Background: all the pivot shafts and brush spindles of a sweeper end alike, in a 20 mm diameter with an M8 thread in the face. A retainer under that screw keeps arms, lugs and hubs on the shaft.

Requirements:
- It must hold back a plate whose hole is 20.3 mm wide.
- The screw is an M8 x 16 cap screw with a 13 mm head, and needs at least 12 mm in the thread.
- The front axle, the shaft of the roller's arms and the brush spindles end 0.5 mm short of the face that the retainer lies on, so that the screw clamps what is on them.
- In the tightest place it lies in a recess of 33 mm diameter.
- Axial load: up to 500 N.
- Hands pass close by during service.
- Road spray and salt.
- 4,000 a year, the same piece everywhere.

A large standard M8 washer is 24 mm across and would lap the 20.3 mm hole by under 2 mm. This one is 32 mm across: it laps by nearly 6 mm all round and still drops into the 33 mm recess.

It is 3 mm thick, which leaves 13 mm of screw in the thread, or 12.5 mm where the shaft ends short. The screw's head presses at a radius of 6.5 mm and the plate holds from 10.15 mm outward. At 500 N that bends the ring to about 38 MPa at the edge of its hole.

Where the shaft ends short, the ring also carries the screw's whole clamping force. The usual 25 Nm for an M8 screw gives some 16 kN, and would dish the ring for good. So the screw is tightened to 4 Nm only, with medium thread locker. That clamps with about 2.5 kN; with the 500 N on top the ring sees some 230 MPa, just under the 235 MPa at which mild steel yields. In a slippery thread the same 4 Nm can clamp with 3.4 kN, which makes some 300 MPa with the load. The edge of the hole then yields a little, but the ring as a whole dishes only from about 8 kN.

The hole is 9 mm, the usual clearance for M8. The piece is laser-cut from mild steel, with no drilling, as its hole only has to pass the screw. It is then tumbled, which takes the burr off for the hands, and zinc-plated against the salt.

CAD program (build123d, mm):

```python
"""End washer."""

from build123d import *

CLEAR = {3: 3.4, 4: 4.5, 5: 5.5, 6: 6.6, 8: 9, 10: 11}  # ISO 273 medium
BASE = (Align.CENTER, Align.CENTER, Align.MIN)


def placed(places):
    return [p if isinstance(p, Location) else Pos(*p) for p in places]


def rounds(d, z0, z1, places=((0, 0),), mode=Mode.ADD):
    with Locations(*[p * Pos(0, 0, z0) for p in placed(places)]):
        Cylinder(d / 2, z1 - z0, align=BASE, mode=mode)


def holes(d, places=((0, 0),), z0=-20, z1=20):
    rounds(d, z0, z1, places, Mode.SUBTRACT)


with BuildPart() as part:
    rounds(32, 0, 3)
    holes(CLEAR[8])

result = part.part
```
